Eight equal segments form the wall round a turbine's first rotating blades, 96 a year. Radii are from the shaft, lengths from the blade ring's groove centre.

- Blade tips: radius 1,393, within 88 ahead and 82 behind. Keep a 7 mm cold gap.
- Neighbouring nozzle bands end 107 ahead and begin 107 behind, at radius 1,400.
- The carrier's bore is radius 1,427. Its T groove has a neck 164.4 wide and a head 184.4 wide and 20.4 high. The groove's floor is a cone, radius 1,563 at the centre, rising 0.253 per mm rearward.
- A 29.8 mm rod lies along the floor at mid-arc, its axis 18 mm below it, and must stop the segment turning.
- A 16 mm inspection sight line enters 87 behind, 17 degrees from one end.

Cooling air fills the groove at up to 10 bar above the hot gas. Segments grow about 7 mm in length.

The gas wall is a 25 mm band, 210 mm long, with 2 mm to each nozzle band. Two 16 mm rails rise from it and end in lips that hang in the groove with 0.2 mm of play. Between them lies an open channel 132 mm wide, where the air cools the band's back. It leaves through the band and over the gas wall by 264 film holes of 1.2 mm: without them the air has no way out once the end gaps close, and the band overheats. Their six rows of 44 fan out from 100 mm across in the channel to 140 mm at the gas wall, so that they also cool the band under the rails' feet, and they clear the sight hole by 8 mm. Together they open 264 x 1.13 = 299 mm². Air at 23 bar and 480 C passes them at about 0.7 kg/s, and carries off about 77 kW for every 100 K that it warms.

At 10 bar each rail is pulled with about 7 MPa, but the air also presses the rails apart. The front one stands free for 97 mm below its lip, and its foot bends to as much as (1 x 97² / 2) / (16² / 6), about 110 MPa. The rear one is taller, but the groove's side stops it at about 100 MPa. The feet pass this bending on to the band, which takes up to 45 MPa beside them, and up to three times that, 135 MPa, at the edges of the film holes' mouths in the channel. These stresses are not low for hot metal: the air must keep the rails' feet and the band's back below about 650 C, where alloy 625 bears them for years.

Each segment spans 44.7 degrees. The missing 0.3 degree is 7.3 mm at the gas wall, which closes as the ring heats. A 30.5 mm notch through both rails at mid-arc takes the rod. The sight hole is the same in every segment, so all eight are interchangeable.

Alloy 625 resists the hot gas and casts well. Investment casting gives the curved channel near its final shape; the hooks are machined, and the film holes are spark-eroded from the gas side.

The model, in FreeCAD:

```python
"""Shroud segment 1, where it stands in the turbine.

The x axis is the shaft, and runs toward the inlet, so ahead is +x. The groove's centre is at x = -1708.
"""

import FreeCAD as App
import Part
from FreeCAD import Vector

ORIGIN, SHAFT = Vector(0, 0, 0), Vector(1, 0, 0)


def clock(shape, angle):
    """An upright shape, turned about the shaft to its clock angle."""
    return shape.rotated(ORIGIN, SHAFT, angle - 90)


def spaced(count):
    """Even clock angles, astride the casing split."""
    return [180 / count + 360 * k / count for k in range(count)]


def both_ends(points, middle=0):
    """A half outline and its image across the second axis."""
    return [*[(middle + u, v) for u, v in points], *[(middle - u, v) for u, v in reversed(points)]]


def radius_at(line, x):
    """The radius at x of a wall that is listed from front to rear."""
    (x0, r0), (x1, r1) = next((pair for pair in zip(line, line[1:]) if x >= pair[1][0]), line[-2:])
    return r0 + (r1 - r0) * (x - x0) / (x1 - x0)


def stretch(line, front, rear, off=0):
    """That wall from front to rear, moved outward by off."""
    return [(x, radius_at(line, x) + off) for x in (front, *[x for x, _ in line if rear < x < front], rear)]


HOOK_HEAD, HOOK_LIP = 20, 10
HOT_TIP = [(-1380, 1400), (-1815, 1400), (-2045, 1520), (-2290, 1520), (-2550, 1680), (-2820, 1680), (-3140, 1860), (-3435, 1860)]
SHELL_FRONT, SHELL_REAR = HOT_TIP[0][0], HOT_TIP[-1][0]
SEGMENTS = 8  # the airfoils of an eighth of a row are one casting
SHROUDS = {1: SEGMENTS, 2: SEGMENTS, 3: 4, 4: 4}
HOT_SEGMENT_GAP = 0.3  # degrees to an eighth, that close as the rings heat; air purges them, without strip seals
HOT_ROD_FLOOR = [(SHELL_FRONT, 1480), (SHELL_REAR, 2000)]  # the cone of the floors, from front to rear
HOT_ROD_D = 30  # a nozzle segment presses on its rod with 60 kN
NOZZLES = {1: (-1491, 220), 2: (-1930, 230), 3: (-2420, 260), 4: (-2980, 320)}  # x, width
FILM_COOLED, FILM_D = (1, 2), 1.2
FILM_ROWS, FILM_FAN = (-50, -30, -10, 10, 30, 50), 1.4  # the holes' mouths, from the channel's middle, and how far they spread toward the gas wall
BAND, RAIL_T, RAIL_W, COOLED_RAIL_W = 25, 16, 80, 164  # between a segment's two rails lies its air channel
BORESCOPE_D, BORESCOPES = 16, {1: (-1795, 197), 2: (-2272, 202), 3: (-2802, 208.5)}  # through both walls and a shroud, behind its buckets


def ring(points, arc=360, start=0):
    """A section turned about the shaft, from a clock angle on."""
    corners = [Vector(x, r, 0) for x, r in points]
    face = Part.Face(Part.makePolygon(corners + corners[:1]))
    return face.rotated(ORIGIN, SHAFT, start).revolve(ORIGIN, SHAFT, arc)


def on_floor(points):
    return [(x, radius_at(HOT_ROD_FLOOR, x) + over) for x, over in points]


def hook(middle, width):
    """The head, from its rear lip over to its front one."""
    neck, head = width / 2, width / 2 + HOOK_LIP
    return on_floor(both_ends([(-neck, -HOOK_HEAD), (-head, -HOOK_HEAD), (-head, 0)], middle))


def notches(middle, width, segments):
    """A hot segment's notches for the rods. One that meets two has room to grow at the second."""
    front, rear = [middle + way * (width / 2 + HOOK_LIP + 1) for way in (1, -1)]
    low, high = sorted(round(radius_at(HOT_ROD_FLOOR, x)) for x in (front, rear))
    bottom = low - 1.2 * HOT_ROD_D
    tools = []
    for angle, play in zip(spaced(SEGMENTS), (0.5, 24)):
        if angle < 360 / segments:
            wide = HOT_ROD_D + play
            slot = Part.makeBox(front - rear, wide, high + 5 - bottom, Vector(rear, -wide / 2, bottom))
            corners = [e for e in slot.Edges if e.BoundBox.XLength > 1 and e.CenterOfMass.z < low]
            tools.append(clock(slot.makeFillet(4, corners), angle))
    return tools


NOZZLE_WALLS = {stage: stretch(HOT_TIP, x + width / 2, x - width / 2) for stage, (x, width) in NOZZLES.items()}
SHROUD_WALLS = {stage: stretch(HOT_TIP, wall[-1][0] - 2, NOZZLE_WALLS[stage + 1][0][0] + 2 if stage + 1 in NOZZLES else SHELL_REAR + 1)
                for stage, wall in NOZZLE_WALLS.items()}


def hot_seat(stage):
    """Where a ring of segments hangs by its T hook: the middle, and the width of the neck."""
    wall = SHROUD_WALLS[stage]
    return (wall[0][0] + wall[-1][0]) / 2, COOLED_RAIL_W if stage in FILM_COOLED else RAIL_W


def hot_band(stage):
    """The section of a shroud, with the channel between its rails."""
    wall = SHROUD_WALLS[stage]
    front, rear = wall[0][0], wall[-1][0]
    middle, width = hot_seat(stage)
    head, inside = hook(middle, width), width / 2 - RAIL_T
    rear_top, front_top = on_floor(both_ends([(-inside, 0)], middle))
    channel = [rear_top, *stretch(wall, front_top[0], rear_top[0], BAND)[::-1], front_top]
    return [*wall, *stretch(wall, head[0][0], rear, BAND)[::-1], *head[:3], *channel, *head[3:], *stretch(wall, front, head[-1][0], BAND)[::-1]]


def segment(points, count, gap):
    """One of count segments of a ring, with a gap to its neighbours."""
    return ring(points, 360 / count - gap, gap / 2)


def shroud_gap(stage):
    return HOT_SEGMENT_GAP * SEGMENTS / SHROUDS[stage]


def shroud_sights(stage):
    """All segments have the first one's sight hole."""
    if stage not in BORESCOPES:
        return []
    x, angle = BORESCOPES[stage]
    tip = radius_at(HOT_TIP, x)
    depth = round(radius_at(HOT_ROD_FLOOR, x) - tip) + 5
    return [clock(Part.makeCylinder(BORESCOPE_D / 2, depth, Vector(x, 0, tip - 1)), angle - 180)]


def film_holes(stage):
    """They let the channel's air out, a degree apart, and fan out to cool the band under both rails. All are cut as one tool."""
    if stage not in FILM_COOLED:
        return []
    middle, _ = hot_seat(stage)
    back = radius_at(HOT_TIP, middle) + BAND
    holes = []
    for off in FILM_ROWS:
        mouth, way = Vector(middle + off, 0, back), Vector((FILM_FAN - 1) * off, 0, -BAND)
        hole = Part.makeCylinder(FILM_D / 2, 1.2 * way.Length, mouth - way * 0.1, way)
        holes += [clock(hole, angle) for angle in range(1, 360 // SHROUDS[stage])]
    return [Part.Compound(holes)]


stage = 1

shroud = segment(hot_band(stage), SHROUDS[stage], shroud_gap(stage))
for tool in notches(*hot_seat(stage), SHROUDS[stage]) + shroud_sights(stage) + film_holes(stage):
    shroud = shroud.cut(tool)

result = shroud
Part.show(result)
```
